Task: keep the main elbow bearing of a robot arm in its seat when a child bends the forearm sideways. We make 200 a year.

Heights are from the back face of the arm's 5 mm aluminium plate. The bearing is 25 x 37 x 7 and sits 4 mm deep in the plate, so its outer ring stands up to 3 mm. That ring's end face runs from 33.2 to 37 mm diameter; don't touch anything further in. A hub shoulder of 28 mm turns in the middle, and the forearm's 40 mm flange turns at a height of 5 mm. A cover lies over the plate at 4.5 mm, with a 42 mm opening. The plate has four M3 threads on a 45 mm circle.

The bearing takes about 11 N m of tilt, and up to 100 N along its axis.

Only 4.5 mm of height is free and the bearing already uses 3, so the part is a thin ring that hooks over the outer race. It is turned from 6061-T6 bar; the screw holes are then milled.

The lip is 1.2 mm thick, so the top lies at 4.2 mm, 0.3 mm under the cover. Its 34 mm hole rests on the outer 1.5 mm of the race and clears the hub's shoulder by 3 mm all round.

Below the lip the ring is 2.8 mm deep, against 3 mm of standing bearing. It thus stays 0.2 mm off the plate, and the screws press on the race, not on the plate.

An outside diameter of 53 mm gives room for four M3 screws on the 45 mm circle. Counterbores of 6 x 2 mm sink their low heads below the top. On the lip, 11 N m acts as about 11 / 0.037 = 300 N at one edge.

The model, in CadQuery:

```python
"""Bearing cap, drawn from its top down: z = 0 is the lip's outer face, 4.2 mm above the arm plate, and z runs toward the plate. The lip clamps the outer ring of the hub's bearing in the arm plate, against the forearm's tilt and pull."""

import cadquery as cq

BEARING_6805 = (25, 28.8, 37, 7)
HUB_LIP = 34
CAP_D, CAP_T, CAP_LIP_T, CAP_SCREW_R, CAP_SINK = 53, 4, 1.2, 22.5, (6, 2)  # the cap bears on the outer ring, 0.2 clear of the arm plate
CLEAR = {2: 2.4, 2.5: 2.9, 3: 3.4, 4: 4.5, 5: 5.5, 6: 6.6}  # ISO 273 clearance holes


def turned(profile):
    return (
        cq.Workplane("XZ")
        .polyline([(d / 2, z) for d, z in profile])
        .close()
        .revolve(360, (0, 0, 0), (0, 1, 0))
    )


CAP_BORE = BEARING_6805[2] + 0.2
CAP_INSIDE = [(CAP_BORE + 1, CAP_T), (CAP_BORE, CAP_T - 0.5), (CAP_BORE, CAP_LIP_T), (HUB_LIP, CAP_LIP_T), (HUB_LIP, 0)]

cap = turned([*CAP_INSIDE, (CAP_D, 0), (CAP_D, CAP_T)])
for d, depth in ((CLEAR[3], CAP_T), CAP_SINK):
    cap = cap.cut(
        cq.Workplane("XY")
        .polarArray(CAP_SCREW_R, 45, 360, 4)
        .circle(d / 2)
        .extrude(depth)
    )

result = cap
```
